This piece lies flat at the bottom left of a TV cabinet. It carries the end panel and holds the rear leg. Measure y rearward from the cabinet's front rails, z up from the case's underside, and x from the leg's axis.

In front, at y = 47, is a 50 mm wide post with two 8 mm dowel holes, 14 deep, at z = 15: one 14 mm outboard of the axis, one 4 mm inboard. The 15 mm end panel stands on the outer edge at z = 30, with 6 mm dowels projecting 10 mm at y = 100 and 292, 17.5 mm outboard. The bay's floor, its top at z = 30, butts the inner side, 25 mm inboard.

A rear rail crosses from y = 329 to 374, with its underside at z = 18. The leg's axis is at y = 346. Its M8 bolt reaches z = 16.5, and its removable 6 mm dowel, 15 mm outboard, projects 10 mm. A kick pulls the bolt with 1.5 kN, and at least 10 mm of thread must engage. Dry rooms; 1,500 a year.

The neighbours set a length of 327 mm and a width of 50. Making it 30 mm high brings its top level with the floor, so the bay reads as one surface. It is planed pine with the grain front to back, lapped, routed and bored.

The last 45 mm is cut down to 18 mm so that the rear rail can cross on top. That leaves little depth for a nut, so I use a screw-on M8 tee nut with a 30 mm flange, let in from above. Its recess is 31 mm wide and 2.2 deep, which keeps the flange and its three screws below the lap. The nut reaches down to z = 5.6, so the bolt engages 16.5 - 5.6 = 10.9 mm.

The flange bears on about 580 mm² after its holes: 1,500 / 580 = 2.6 MPa across the grain.

The front end has two 8 mm holes, 18 deep, for 30 mm dowels. The leg's dowel gets 6.2 mm, so that it can be withdrawn.

The model, in FreeCAD:

```python
"""Left side rail."""

import math

import FreeCAD as App
import Part
from FreeCAD import Vector

WIDTH = 1450
DEPTH = 406
OVERHANG = 25
POST, PROUD = 50, 3  # the posts stand proud of the rails
PANEL_T = 15  # shelves; the same board for ends and partitions
FLOOR_T, BACK_T = 12, 4
LOWER_H = 30
RAIL_W = 45  # front to back
LAP_H = LOWER_H - FLOOR_T  # the rear rail laps over the side rails, level with the floor's underside
SIDE_X = WIDTH / 2 - OVERHANG
LEG_X = SIDE_X - POST / 2
END_X = SIDE_X - PANEL_T / 2
FRONT_Y = -PROUD - OVERHANG
END_Y = POST - PROUD
BACK_Y = FRONT_Y + DEPTH - BACK_T
REAR_RAIL_Y, REAR_LEG_Y = BACK_Y - RAIL_W / 2, BACK_Y - 28
NUT_FLANGE = 30
NUT_T = 1.8
NUT_HOLE = 10.5
NUT_PCD = 21
NUT_SUNK = 2.2
INDEX_X = 15
INDEX_HOLE = 6.2
DOWEL_L, FRAME_DOWEL, PANEL_DOWEL = 30, 8, 6
IN_FACE = {FRAME_DOWEL: 13, PANEL_DOWEL: 10}  # the rest goes into an end or edge
SIDE_DOWEL_XS = (-4, 14)  # from the post's axis
EDGE_DOWEL_YS = (100, 292)
NUT_SCREW = (3.5, 12)
PILOT = {4: 2.8, 3.5: 2.5, 3: 2, 2.9: 2}


def make_right_side_rail():
    rail = Part.makeBox(POST, BACK_Y - END_Y, LOWER_H, Vector(-POST / 2, END_Y, 0))
    lap = Part.makeBox(
        POST, RAIL_W, FLOOR_T, Vector(-POST / 2, REAR_RAIL_Y - RAIL_W / 2, LAP_H)
    )
    end_dowels = [
        Part.makeCylinder(
            FRAME_DOWEL / 2,
            DOWEL_L - IN_FACE[FRAME_DOWEL] + 1,
            Vector(x, END_Y, LOWER_H / 2),
            Vector(0, 1, 0),
        )
        for x in SIDE_DOWEL_XS
    ]
    face_dowels = [
        Part.makeCylinder(
            PANEL_DOWEL / 2,
            IN_FACE[PANEL_DOWEL] + 1,
            Vector(END_X - LEG_X, y, LOWER_H),
            Vector(0, 0, -1),
        )
        for y in EDGE_DOWEL_YS
    ]
    nut_flange = Part.makeCylinder(
        (NUT_FLANGE + 1) / 2, NUT_SUNK, Vector(0, REAR_LEG_Y, LAP_H), Vector(0, 0, -1)
    )
    nut_hole = Part.makeCylinder(NUT_HOLE / 2, LAP_H, Vector(0, REAR_LEG_Y, 0))
    pilots = [
        Part.makeCylinder(
            PILOT[NUT_SCREW[0]] / 2,
            NUT_SCREW[1] - NUT_T + 0.5,
            Vector(
                NUT_PCD / 2 * math.cos(math.radians(angle)),
                REAR_LEG_Y + NUT_PCD / 2 * math.sin(math.radians(angle)),
                LAP_H - NUT_SUNK,
            ),
            Vector(0, 0, -1),
        )
        for angle in (60, 180, 300)
    ]
    index_hole = Part.makeCylinder(
        INDEX_HOLE / 2, IN_FACE[PANEL_DOWEL] + 1, Vector(INDEX_X, REAR_LEG_Y, 0)
    )
    for tool in [lap, *end_dowels, *face_dowels, nut_flange, nut_hole, *pilots, index_hole]:
        rail = rail.cut(tool)
    return rail


result = make_right_side_rail().mirror(Vector(0, 0, 0), Vector(1, 0, 0))
Part.show(result)
```
